We need the lower end of a bakeable vacuum valve: it closes the housing, carries the axial port and gives the sealing disc its seat. Heights are from the joint with the housing, positive inward.

- Housing: 316L, 40 mm outside, 36 mm bore at the joint, with a locating recess 38 mm across and 0.5 mm deep.
- Axial port: stub 17.95 mm outside, 16 mm bore, inner end at -2.5 mm.
- Disc: silvered nickel alloy, 21 mm across, dished 15°, rim crowned to R10. It must meet the seat squarely, at +3 mm.
- The side port's bore begins at +6.5 mm and must stay clear.
- The port's bolt ring ends at -16 mm. Outside a 20 mm circle, leave 8 mm behind it for bolts.
- Thrust on the disc: up to 3,450 N.
- Seat leak below 1e-9 mbar l/s, without rubber. Bake at 450 °C open, 350 °C shut.
- Yearly need: 500.

A metal disc seals here only under a high force on each millimetre of its rim, so the seat is a steep cone, 15° from the axis. It multiplies the thrust and meets the dished disc squarely. It is turned in 316LN, then ground and lapped after welding, because welding would distort a finished seat.

The cone runs from 22.3 mm down to 19.9 mm, with the 21 mm sealing circle near its middle. The collar round it is about 3.7 mm thick at that circle and ends 1 mm short of the side port's bore. It stands 3 mm clear of the housing wall at its foot, so the weld root lies open and no gas is trapped.

Without friction the rim bears with 3,450 / (66 × sin 15°) = 202 N/mm. On an R10 crown that is about 840 MPa, so the seat will take a set. Its life has to be tested.

The port sits in an 18 mm socket, 6 mm deep. The back slopes away beyond 26 mm across, which widens the room behind the bolt ring from 8.5 to about 10 mm at its rim.

CAD program (build123d, mm):

```python
"""Seat end. Closes the body; z = 0 is the weld seam. The cone is the valve's seat, ground and lapped after welding."""

from math import cos, radians, tan
from build123d import *

PORT_REACH = 38
SEAM_AT = -14.5
CARRIER_AT = -9
EDGE = 0.3
SLIP = 0.05
PORT_BORE, PORT_D, PORT_L = 16, 18, 21
BODY_D = 40
WELD_LIP = 1
END_BAND, END_T, END_FLAT_D, END_LIP_D = 5, 7.5, 26, 20
SEAM_STEP_D = 38
SEAM_STEP = 0.5
SEAT_ANGLE, SEAT_TOP, SEAT_L, SEAT_COLLAR_D = 15, 5.5, 4.5, 27
DISC_D = 21
DISC_T = 1
DISC_HUB_D = 10
DISC_HUB = 0.5
DISC_FLOOR = -DISC_HUB - DISC_T / cos(radians(SEAT_ANGLE))
RIM_Z = (DISC_FLOOR - DISC_HUB) / 2 - (DISC_D - DISC_HUB_D) / 2 * tan(radians(SEAT_ANGLE))
SEAT_MOUTH_D = DISC_D + 2 * (SEAM_AT + SEAT_TOP - CARRIER_AT - RIM_Z) * tan(radians(SEAT_ANGLE))
SEAT_THROAT_D = SEAT_MOUTH_D - 2 * SEAT_L * tan(radians(SEAT_ANGLE))


def turn(*corners, mode=Mode.ADD):
    """Revolves an outline of (diameter, z) corners about Z."""
    with BuildSketch(Plane.XZ) as half:
        Polygon(*[(d / 2, z) for d, z in corners], align=None)
    revolve(half.sketch, Axis.Z, mode=mode)


def rims(piece, *corners):
    """The round edges about Z at these (diameter, z) corners."""
    return [e for e in piece.edges().filter_by(GeomType.CIRCLE) for d, z in corners
            if abs(2 * e.radius - d) < 0.11 and (e.arc_center - Vector(0, 0, z)).length < 0.01]


shoulder, throat, lip, step = PORT_L - PORT_REACH - SEAM_AT, SEAT_TOP - SEAT_L, -END_T - WELD_LIP, SEAM_STEP_D - SLIP
with BuildPart() as end:
    turn((PORT_D, lip), (END_LIP_D, lip), (END_LIP_D, -END_T), (END_FLAT_D, -END_T), (BODY_D, -END_BAND), (BODY_D, 0),
         (step, 0), (step, SEAM_STEP), (SEAT_COLLAR_D + 3, SEAM_STEP), (SEAT_COLLAR_D, SEAT_TOP), (SEAT_MOUTH_D, SEAT_TOP),
         (SEAT_THROAT_D, throat), (PORT_BORE, throat - 2), (PORT_BORE, shoulder), (PORT_D, shoulder))
    chamfer(rims(end, (BODY_D, 0), (step, SEAM_STEP)), EDGE / 2)

result = end.part
```
